- One sheet of a 38 mm long stator stack for an eight-pole motor with twelve coils, one on each tooth. 76 sheets a motor, 912,000 a year.
- Field frequency: 200 Hz at rated speed, 333 Hz at most.
- Datum: the motor's axis. Teeth stand at 15° and every 30° on.
- Rotor: 48.8 mm across, turning inside.
- Frame: aluminium, bore 92 mm (-0.028 to 0), shrunk on. It reaches 100 °C.
- A 3 mm radial pin at 315° ends 44.0 mm from the axis and must stop the stack from turning.
- End insulators locate by 2 mm pegs at 43 mm radius, at 195° and 345°.
- Coils lie from 27.3 to 40.1 mm along each tooth. Their winding needle needs a lane of 2.6 mm between coils.
- The sheets must hold together as a stack before they are wound.

Nearly a million sheets a year justify a progressive die. M400-50A at 0.5 mm is a common grade that keeps eddy losses moderate at 200 to 333 Hz.

The outside is 92.1 mm, 0.1 over the frame's bore, for the shrink fit. The 50 mm bore leaves 0.6 mm to the rotor.

Teeth are 7.5 mm wide with parallel sides. A tooth's flux splits two ways in the yoke, but not always evenly: with twelve teeth and eight poles, one side carries up to 1/√3, or 58%, of a tooth's peak. To run no denser than the teeth, the yoke would need 4.3 mm; it has 4.1 mm behind the middle of a slot, and runs about 5% denser there. At its thinnest, between the pin slot's corners and the winding slots beside it, it has 3.9 mm and runs about 10% denser. The steel still carries that: 179 V between lines at 333 Hz, from 176 turns a phase and with the rotor's skew allowed for, means 0.41 mWb at a tooth's peak. With 97% of the stack's length steel, that is 1.5 T in the tooth and 1.6 T in the thinnest yoke, where M400-50A only begins to saturate. The slot mouth is 2.8 mm, just over the needle's lane, so the tooth tips stay wide.

Pin slot, peg holes and three weld grooves all lie behind teeth, where the yoke is deeper. The pin slot is 3.05 mm wide and reaches in to 43.75 mm, just past the pin's end.

CAD program (CadQuery, mm):

```python
"""Lamination."""

import math
import cadquery as cq

STATOR_BORE = 92
STATOR_PIN = (3, 6)
STATOR_PIN_ANGLE = 315
TEETH = 12
SHEET_T = 0.5
TOOTH_STEP = 360 / TEETH
STATOR_D, AIR_BORE = STATOR_BORE + 0.1, 50  # shrunk in: 0.02 of grip is left with the frame at 100 C, and the pin takes the torque without any
TOOTH_WIDE, TOOTH_NECK, YOKE_AT, TIP_AT, MOUTH = 7.5, 27, 40.5, 25.9, 2.8
SEAM_R, KEY_SLOT = 1.5, (STATOR_PIN[0] + 0.05, 2.3)  # three weld grooves; the pin's slot, wide and deep
PEG_ANGLES, PEG_AT, PEG, PEG_PLAY = (195, 345), 43, (2, 2.5), 0.1  # the insulators' pegs, across and long


def polar(radius, degrees):
    return radius * math.cos(math.radians(degrees)), radius * math.sin(math.radians(degrees))


def turned(point, degrees):
    cos, sin = polar(1, degrees)
    return point[0] * cos - point[1] * sin, point[0] * sin + point[1] * cos


def both_sides(half):
    """An outline that is symmetric about x, counterclockwise, from its upper half listed along +x."""
    return [(x, -y) for x, y in half if y] + half[::-1]


TOOTH_ANGLES = [TOOTH_STEP * (k + 0.5) for k in range(TEETH)]
SEAM_ANGLES = TOOTH_ANGLES[::4]
STACK_PEGS = [polar(PEG_AT, a) for a in PEG_ANGLES]


def slot_outline():
    """Half of the slot that lies about +x: mouth, tip, neck, root of the tooth, middle of the yoke."""
    beside = lambda along: turned((along, -TOOTH_WIDE / 2), TOOTH_STEP / 2)
    return [(AIR_BORE / 2 - 1, MOUTH / 2), (TIP_AT, MOUTH / 2), beside(TOOTH_NECK), beside(YOKE_AT), (YOKE_AT / polar(1, TOOTH_STEP / 2)[0], 0)]


slot = both_sides(slot_outline())

profile = (
    cq.Sketch()
    .circle(STATOR_D / 2)
    .circle(AIR_BORE / 2, mode="s")
    .parray(0, 0, 360, TEETH)
    .polygon(slot + slot[:1], mode="s")
    .reset()
    .push([polar(STATOR_D / 2, a) for a in SEAM_ANGLES])
    .circle(SEAM_R, mode="s")
    .reset()
    .push([polar(STATOR_D / 2, STATOR_PIN_ANGLE)])
    .rect(2 * KEY_SLOT[1], KEY_SLOT[0], angle=STATOR_PIN_ANGLE, mode="s")
    .reset()
    .push(STACK_PEGS)
    .circle((PEG[0] + PEG_PLAY) / 2, mode="s")
    .reset()
    .clean()
)

result = cq.Workplane("XY").placeSketch(profile).extrude(SHEET_T)
```
